A small planetary reducer has two equal stages of 4:1, and each needs a central gear: 400 a year for 200 reducers. The gear meshes with three planets of 24 teeth, module 0.8, pressure angle 20 degrees, 10 mm wide, whose axes lie 19.2 mm from its own. The ring round them has 72 teeth. It is driven by a 10 mm shaft with a 3 × 3 × 8 mm key, and is held between a 17 mm shoulder and a circlip. In the faster stage it turns at 2,850 rpm; in the slower it carries up to 1.8 N m. Grease is the only lubricant, and the drive reverses.

A ratio of 4 with a 72-tooth ring means 72/(4 − 1) = 24 teeth, the same as the planets. The pitch diameter is 19.2 mm and the outside 20.8 mm.

The load is small: 1.8/3/0.0096 = 63 N on each planet. Wear counts for more, because each tooth meets three planets in every turn against the carrier. I therefore hob the gear in 16MnCr5, case-harden it, and grind the bore last.

The bore is the tight spot. Between the corners of the keyway and the tooth roots only 2 mm of steel remains. I place a tooth directly over the keyway, so that the thin spot doesn't fall under a gap.

The gear is 11 mm wide, 1 mm more than the planets, which allows for their end play.

The part in FreeCAD (millimetres):

```python
"""Sun gear."""

import math
import FreeCAD as App
import Part
from FreeCAD import Vector

EDGE = 0.5
KEYS = {10: (3, 3, 8, 1.8, 1.4), 11: (4, 4, 16, 2.5, 1.8), 15: (5, 5, 10, 3, 2.3), 30: (8, 7, 0, 4, 3.3), 48: (10, 8, 32, 5, 3.3)}
PRESSURE_ANGLE = 20
PLANET_M = 0.8
SUN_Z = 24
PLANET_BACKLASH = 0.06
SUN_BORE = 10
SUN_W = 11
SUN_OUTSIDE = [(PLANET_M * (SUN_Z + 2), 0, SUN_W, 0.3, 0.3)]
SUN_INSIDE = [(SUN_BORE, 0, SUN_W, 0.3, 0.3)]


def polar(r, angle, z=0):
    return Vector(r * math.cos(math.radians(angle)), r * math.sin(math.radians(angle)), z)


def contour(steps, inside=False):
    """The corners (r, z) of a turned outside or bore, with a chamfer on each edge that stands out."""
    side, points = -1 if inside else 1, []
    for k, (d, z0, z1, *chamfers) in enumerate(steps):
        rises = [side * (d - steps[n][0]) / 2 if 0 <= n < len(steps) else math.inf for n in (k - 1, k + 1)]
        c0, c1 = (max(min(c, rise), 0) for c, rise in zip(chamfers or (EDGE, EDGE), rises))
        for point in (d / 2 - side * c0, z0), (d / 2, z0 + c0), (d / 2, z1 - c1), (d / 2 - side * c1, z1):
            if not points or math.dist(point, points[-1]) > 1e-6:
                points.append(point)
    return points


def bore_contour(outside, inside):
    """The same for the bore of a piece; where it is solid, the contour runs along the axis."""
    z0, z1 = outside[0][1], outside[-1][2]
    if not inside:
        return [(0, z0), (0, z1)]
    before = [(0, z0, inside[0][1], 0, 0)] if inside[0][1] > z0 else []
    after = [(0, inside[-1][2], z1, 0, 0)] if inside[-1][2] < z1 else []
    return contour([*before, *inside, *after], inside=True)


def half_section(outside, inside=()):
    corners = [*contour(outside), *reversed(bore_contour(outside, inside))]
    points = [Vector(r, 0, z) for r, z in corners]
    return Part.Face(Part.makePolygon(points + points[:1]))


def hub_keyway(d, length, z=0):
    """The keyway of a hub on a shaft d."""
    width, *_, depth = KEYS[d]
    return Part.makeBox(d / 2 + depth, width, length, Vector(0, -width / 2, z))


def flank(module, teeth, thickness, radii, angle=PRESSURE_ANGLE):
    """Radius and half angle of an involute tooth at each of the radii."""
    pitch, involute = module * teeth / 2, lambda a: math.tan(a) - a
    base = pitch * math.cos(math.radians(angle))
    at_base = thickness / (2 * pitch) + involute(math.radians(angle))
    return [(r, math.degrees(at_base - involute(math.acos(min(base / r, 1))))) for r in radii]


def toothed(module, teeth, thickness, root, tip, turn=0, z=0, angle=PRESSURE_ANGLE):
    """An involute wheel with a tooth at the angle turn."""
    start = max(root, module * teeth / 2 * math.cos(math.radians(angle)))
    foot, *curve = flank(module, teeth, thickness, (root, start, 0.55 * start + 0.45 * tip, tip), angle)
    edges, step = [], 360 / teeth
    for k in range(teeth):
        at = turn + k * step
        rising, falling = ([polar(r, at + side * half, z) for r, half in curve] for side in (-1, 1))
        edges += [Part.Arc(*rising), Part.Arc(rising[-1], polar(tip, at, z), falling[-1]), Part.Arc(*falling[::-1])]
        feet = polar(root, at + foot[1], z), polar(root, at + step / 2, z), polar(root, at + step - foot[1], z)
        if start > root:
            edges.append(Part.LineSegment(falling[0], feet[0]))
        edges.append(Part.Arc(*feet))
        if start > root:
            edges.append(Part.LineSegment(feet[2], polar(start, at + step - foot[1], z)))
    return Part.Face(Part.Wire([edge.toShape() for edge in edges]))


def gear_teeth(module, teeth, backlash, turn=0, z=0, helix=0):
    """Teeth 2.25 modules deep, cut square to the axis; they reach a little past the turned blank, which gives the tips."""
    stretch = 1 / math.cos(math.radians(helix))
    pitch, angle = stretch * module * teeth / 2, math.degrees(math.atan(stretch * math.tan(math.radians(PRESSURE_ANGLE))))
    return toothed(stretch * module, teeth, stretch * (math.pi * module / 2 - backlash), pitch - 1.25 * module, pitch + 1.1 * module, turn, z, angle)


outside = SUN_OUTSIDE
inside = SUN_INSIDE
module = PLANET_M
teeth = SUN_Z
backlash = PLANET_BACKLASH

width = outside[-1][2]
gear = gear_teeth(module, teeth, backlash).extrude(Vector(0, 0, width))
blank = half_section(outside, inside).revolve(Vector(0, 0, 0), Vector(0, 0, 1), 360)
# the seam of the blank lies in a tooth gap and in the keyway
blank.rotate(Vector(0, 0, 0), Vector(0, 0, 1), 180 / teeth)
gear = gear.common(blank)
gear = gear.cut(hub_keyway(inside[0][0], width))

result = gear
Part.show(result)
```
